A small debug probe plugs into a lathe's control board and needs a closed back. The case's other half is a shell that is open toward this part.

Datum: the underside of the probe's circuit board is z = 0, the case's end is y = 0, and x = 0 is its centre line.

- The shell is 24 x 41 outside with 1.5 corner radii. Its rim lies at z = -2.
- Its cavity is 15.4 wide and 37.8 long, centred on the case.
- The board is 15 wide, 37.6 long and 1.6 thick. It must be borne from below along its length while a USB-C plug is pushed in.
- The two halves must find each other without a jig and stay closed for good.
- Indoors, handled daily, no heat to speak of.
- 40 a year.

This is a plate with something on it to bear the board, so it prints flat in PETG, solid, with no supports. At 40 a year nothing with a tool pays.

The plate repeats the shell's 24 x 41 outline and is 1.6 mm thick. Its outer edge has a 0.6 chamfer.

Two rails, each 2 wide and 2 high, rise from the rim's plane to the board's underside. They run 37.4 mm, nearly the board's whole length, so the board can't tip when a plug goes in. Their outer sides are 15 apart in a 15.4 cavity. They therefore also centre the lid, with 0.2 mm of play all round, while the glue sets. Glue closes the case for good and needs no screws.

CAD program (FreeCAD, mm):

```python
"""Probe lid."""

import FreeCAD as App
import Part
from FreeCAD import Vector

BOARD_T = 1.6
PROBE_W = 24
PROBE_L = 41
PROBE_T = 9.6
PROBE_WALL = 1.6
PROBE_BOARD_W = 15
PROBE_BACK = -(PROBE_T - BOARD_T) / 2 + 0.4  # the probe's board lies on z = 0, its case starts at y = 0

lid = Part.makeBox(PROBE_W, PROBE_L, PROBE_WALL, Vector(-PROBE_W / 2, 0, PROBE_BACK))
corners = [e for e in lid.Edges if abs(e.CenterOfMass.z - PROBE_BACK - PROBE_WALL / 2) < 0.01]
lid = lid.makeFillet(1.5, corners)
lid = lid.makeChamfer(0.6, [e for e in lid.Edges if abs(e.CenterOfMass.z - PROBE_BACK) < 0.01])

# two rails locate the lid and bear the board
rail_l = PROBE_L - 2 * PROBE_WALL - 0.4
rail_h = -PROBE_BACK - PROBE_WALL
rails = []
for x in (-(PROBE_BOARD_W - 2) / 2, (PROBE_BOARD_W - 2) / 2):
    rails.append(Part.makeBox(2, rail_l, rail_h, Vector(x - 1, (PROBE_L - rail_l) / 2, -rail_h)))

result = lid.multiFuse(rails).removeSplitter()
Part.show(result)
```
